Please design the removable cover over the middle of a mobile robot's deck. Coordinates are in mm from the robot's middle, heights from the ground.

The opening is 544 wide, between side covers whose tops are at 264. Lengthwise it ends at y ±562, where the end shells begin at height 265. The lid should also hide the button-head screws at x ±281 and y ±595, which stand up to 268.

Four M8 threaded bosses, 20 mm across, rise to height 275.1 at (±255, ±450). They carry the lid, and customers' rigs are bolted to them through it. Stay within x ±355, y ±680 and height 285, because the lift moves outside that.

It is used indoors and lifted off by hand for service. One per robot makes 40 a year.

The bosses carry any rig, so the lid itself only has to span the opening and stay flat. A shallow tray of 1.9 mm DC01 does that, laser-cut, bent and powder-coated.

It measures 590 x 1260. That overlaps each side cover by 23 mm and each end shell by 68, which covers all the screws. With the lid resting on the bosses, its top is at 277, still clear of the limit.

All four edges are bent down by 11 mm. They stiffen the sheet and end at 266, 1 mm above the end shells and 2 mm above the side covers, so the lid bears on its bosses alone. Flanges of 12 mm would leave no gap over the end shells, and one bent slightly too deep would hold the lid off its bosses. The flanges stop 4.9 mm short of each corner, so they fold without meeting and need no weld.

Four 9 mm holes pass the M8 screws. A rig's foot clamps the sheet straight onto the boss.

The lid weighs about 11.5 kg, and the gap under its edges is 2 mm at most, too little for fingers. So two more 9 mm holes at (0, ±300) hold closed M6 rivet nuts, set after coating, into which handles with M6 studs are screwed for service. The handles stand above 285, so they come off again before the lift moves.

The part in build123d (millimetres):

```python
"""Lid. Its top is at z = 0, which is 277 above the ground."""

from functools import cache
from build123d import *

THIN = 1.9
CLEAR = {3: 3.4, 4: 4.5, 5: 5.5, 6: 6.6, 8: 9, 10: 11}
THIN_R = 2
HEIGHT = 277
DECK = 265
GAP = 1  # between the flanges and the end shells, so that the lid bears on its bosses
LID_SIZE = (590, 1260)
LOAD_BOSSES = [(x, y) for x in (-255, 255) for y in (-450, 450)]
HANDLE_HOLE, HANDLES = 9, [(0, y) for y in (-300, 300)]  # for closed M6 rivet nuts
CUT = Mode.SUBTRACT


def rod(d, z, points=((0, 0),), mode=Mode.ADD):
    """Upright cylinders between two heights."""
    with Locations(*[(x, y, sum(z) / 2) for x, y in points]):
        Cylinder(d / 2, abs(z[1] - z[0]), mode=mode)


def folded(points, t, r, plane):
    """Section of bent sheet, t thick on the left of the path; r is the inner radius."""
    path = [Vector(*p) for p in points]
    lefts = [Vector(a.Y - b.Y, b.X - a.X).normalized() * t for a, b in zip(path, path[1:])]
    other = [p + (a + b) / (1 + a.dot(b) / t**2) for p, a, b in zip(path, lefts[:1] + lefts, lefts + lefts[-1:])]
    with BuildSketch(plane) as section:
        Polygon(*path, *other[::-1], align=None)
        for a, b, c, twin in zip(path, path[1:], path[2:], other[1:]):
            left = (b - a).cross(c - b).Z > 0
            for corner, radius in ((b, r + t * left), (twin, r + t * (not left))):
                fillet(section.vertices().sort_by_distance(corner)[0], radius)
    return section.sketch


@cache
def make_lid():
    half_x, half_y, drop, corner = LID_SIZE[0] / 2, LID_SIZE[1] / 2, DECK + GAP - HEIGHT, THIN + THIN_R + 1
    with BuildPart() as part:
        extrude(folded([(half_x, drop), (half_x, 0), (-half_x, 0), (-half_x, drop)], THIN, THIN_R, Plane.XZ), amount=half_y - corner, both=True)
        extrude(folded([(half_y, drop), (half_y, 0), (-half_y, 0), (-half_y, drop)], THIN, THIN_R, Plane.YZ), amount=half_x - corner, both=True)
        rod(CLEAR[8], (drop, 0), LOAD_BOSSES, CUT)  # the four M8 load fixings
        rod(HANDLE_HOLE, (drop, 0), HANDLES, CUT)
    return part.part


result = make_lid()
```
